An obstacle sensor sits on a quadcopter's back and is pulled off by hand, without tools. This piece is its foot.

Datum: the middle of the neck, at the height of the seat on the roof; x forward, z up.

- Seat: an oval 31.8 × 27.2 mm with 12 mm corners, centred on x = 0.8.
- The roof is 1.2 mm thick, with two openings, 4.9 mm along x and 2 mm across, centred on (1.5, ±8.5).
- The sensor's neck stands at z = 6.6: 21.8 × 19.4 mm with 7.4 mm corners. Its bosses at (±8.4, 0) take 1.4 mm tapping screws from below.
- Four connector pins, 3.2 mm square over all, pass down at (−5.4, 4.6), through a third opening in the roof, 5.6 mm square.
- It must stay on in flight and in a hard landing, and come off at a pull of 10 to 20 N.
- Fingers need a hold on the sides.
- Volume: 200,000 a year.

The pull-off force rules out screws to the roof, so the foot snaps in. Two hooks, 4.4 mm wide, hang from the top plate through the roof's openings and catch its inner edges by 0.5 mm. Starting at the plate and not at the rim makes them about 7 mm long, enough to flex. Their barbs slope on both sides, so they also let go; I estimate about 14 N, to be tested.

The rest is an oval skirt, 31.6 × 27 mm, with a 1.2 mm plate on top. Three stepped ridges on each side give the fingers steeper faces to pinch, 2° from upright where the skirt leans 10°. Their ledges face up and catch nothing, so the hold is by friction: a pull of 20 N, at a skin friction of 0.5, takes 10 / (0.5 − 0.035) = about 22 N from each side, an easy pinch. A flared collar round the neck locates it while two screws come up from below, and a 4.2 mm square hole passes the pins.

I mould it in ABS. Openings in the plate above the barbs let the mould's steel form them from the top, which saves two slides.

The model, in build123d:

```python
"""Turret base. Oval skirt with a ribbed grip on each side and two hooks that snap into the shell; their ramps let go at a pull of about 14 N."""

import math
from build123d import *

WALL = 1.2
CLEAR_D = 1.7
BASE_L, BASE_W, BASE_H, BASE_X = 31.6, 27, 6.6, 0.8
HOOK_X, HOOK_Y, HOOK_W, HOOK_BARB = 1.5, 7.6, 4.4, 0.5
NECK_SCREWS = ((8.4, 0), (-8.4, 0))
PLUG_AT = (-5.4, 4.6)
ALONG_X = Plane.YZ  # outlines in (y, z), stacked along x
UP = (0, 0, 1)


def tan(degrees):
    return math.tan(math.radians(degrees))


def rect(x0, x1, y0, y1, r=0):
    return [(x0, y0, r), (x1, y0, r), (x1, y1, r), (x0, y1, r)]


def inset(corners, by):
    """The outline moved inward; a corner is (x, y) or (x, y, radius)."""
    spots = [Vector(*c[:2]) for c in corners]
    turn = math.copysign(1, sum(a.cross(b).Z for a, b in zip(spots, spots[1:] + spots[:1])))
    moved = []
    for k, c in enumerate(corners):
        a, b = (spots[k] - spots[k - 1]).normalized(), (spots[(k + 1) % len(spots)] - spots[k]).normalized()
        p = spots[k] + Vector(-a.Y - b.Y, a.X + b.X) * (turn * by / (1 + a.dot(b)))
        r = c[2] if len(c) > 2 else 0
        moved.append((p.X, p.Y, r and max(r - by * math.copysign(1, turn * a.cross(b).Z), 0.2)))
    return moved


def outline(corners, z=0, at=Plane.XY):
    """A closed wire of straights and round corners."""
    spots, runs = [Vector(c[0], c[1], z) for c in corners], []
    for k, c in enumerate(corners):
        p, r = spots[k], c[2] if len(c) > 2 else 0
        a, b = (spots[k - 1] - p).normalized(), (spots[(k + 1) % len(spots)] - p).normalized()
        half = math.radians(a.get_angle(b)) / 2
        runs.append((p + a * (r / math.tan(half)), p + (a + b).normalized() * (r / math.sin(half) - r), p + b * (r / math.tan(half))) if r else (p,))
    edges = []
    for run, following in zip(runs, runs[1:] + runs[:1]):
        edges += [Edge.make_three_point_arc(*run)] if len(run) == 3 else []
        edges.append(Edge.make_line(run[-1], following[0]))
    return Wire(edges).moved(at.location)


def stack(levels, at=Plane.XY, ruled=True):
    """A solid through (height, corners) levels."""
    return Solid.make_loft([outline(corners, z, at) for z, corners in levels], ruled)


def prism(corners, z0, z1, draft=0, at=Plane.XY):
    """The outline at z0, narrowing toward z1 by the draft."""
    if not draft:
        return Solid.extrude(Face(outline(corners, z0, at)), at.z_dir * (z1 - z0))
    return stack([(z0, corners), (z1, inset(corners, abs(z1 - z0) * tan(draft)))], at)


def peg(start, way, d, length, draft=0):
    """A round boss or hole of diameter d at its start, narrowing by the draft."""
    at = Plane(start, z_dir=way)
    return Solid.make_cone(d / 2, d / 2 - length * tan(draft), length, at) if draft else Solid.make_cylinder(d / 2, length, at)


def twin(*shapes):
    """Each shape and its image on the other side of the airframe."""
    return [s for shape in shapes for s in (shape, shape.mirror(Plane.XZ))]


def one(shape):
    """The largest solid of a boolean's result."""
    return max(shape.solids(), key=lambda s: s.volume)


def turret_plan(grow=0):
    return inset(rect(BASE_X - BASE_L / 2, BASE_X + BASE_L / 2, -BASE_W / 2, BASE_W / 2, 12), -grow)


def neck_plan(wall=0):
    return inset(rect(-11, 11, -9.8, 9.8, 7.5), wall)


def hook_windows():
    return twin(stack([(-WALL, rect(HOOK_X - HOOK_W / 2, HOOK_X + HOOK_W / 2, HOOK_Y - 1.1, HOOK_Y)),
                       (BASE_H + 1, rect(HOOK_X - HOOK_W / 2 - 0.2, HOOK_X + HOOK_W / 2 + 0.2, HOOK_Y - 1.3, HOOK_Y + 0.1))]))


plate = BASE_H - WALL
hook = [(HOOK_Y + 0.1, BASE_H - 0.1), (HOOK_Y + 1.35, BASE_H - 0.1), (HOOK_Y + 1.05, -3.2), (HOOK_Y + 0.1, -3.2),
        (HOOK_Y - HOOK_BARB - 0.1, -WALL - 0.75), (HOOK_Y - HOOK_BARB - 0.1, -WALL - 0.45), (HOOK_Y, -WALL + 0.05)]
with BuildPart() as part:
    add(stack([(0, turret_plan()), (BASE_H - 0.5, turret_plan(-1.1)), (BASE_H, turret_plan(-1.6))]))
    add([prism(rect(-2.6, 6.2, -y, y), z0, z1, 2)
         for y, z0, z1 in ((BASE_W / 2 - 0.02, 0, 2.6), (BASE_W / 2 - 0.35, 2.6, 4.2), (BASE_W / 2 - 0.7, 4.2, 5.8))])
    # A flared collar blends the base into the neck, and locates it
    add(stack([(BASE_H, turret_plan(-1.8)), (BASE_H + 0.7, neck_plan(-1.2)), (BASE_H + 1.8, neck_plan(-0.7))]))
    add(prism(neck_plan(-0.02), BASE_H, BASE_H + 2, -2), mode=Mode.SUBTRACT)
    add(stack([(-1, turret_plan(0.18 - WALL)), (plate, turret_plan(-1 - WALL))]), mode=Mode.SUBTRACT)
    add(twin(one(prism(hook, HOOK_X - 4, HOOK_X + 4, at=ALONG_X) & prism(rect(HOOK_X - HOOK_W / 2, HOOK_X + HOOK_W / 2, 0, 20), BASE_H, -4,
                                                                         0.6))))
    add([*hook_windows(), *(peg((*p, plate), UP, CLEAR_D, WALL) for p in NECK_SCREWS)], mode=Mode.SUBTRACT)
    add(prism(rect(PLUG_AT[0] - 2.1, PLUG_AT[0] + 2.1, PLUG_AT[1] - 2.1, PLUG_AT[1] + 2.1, 0.4), plate, BASE_H), mode=Mode.SUBTRACT)

result = part.part
```
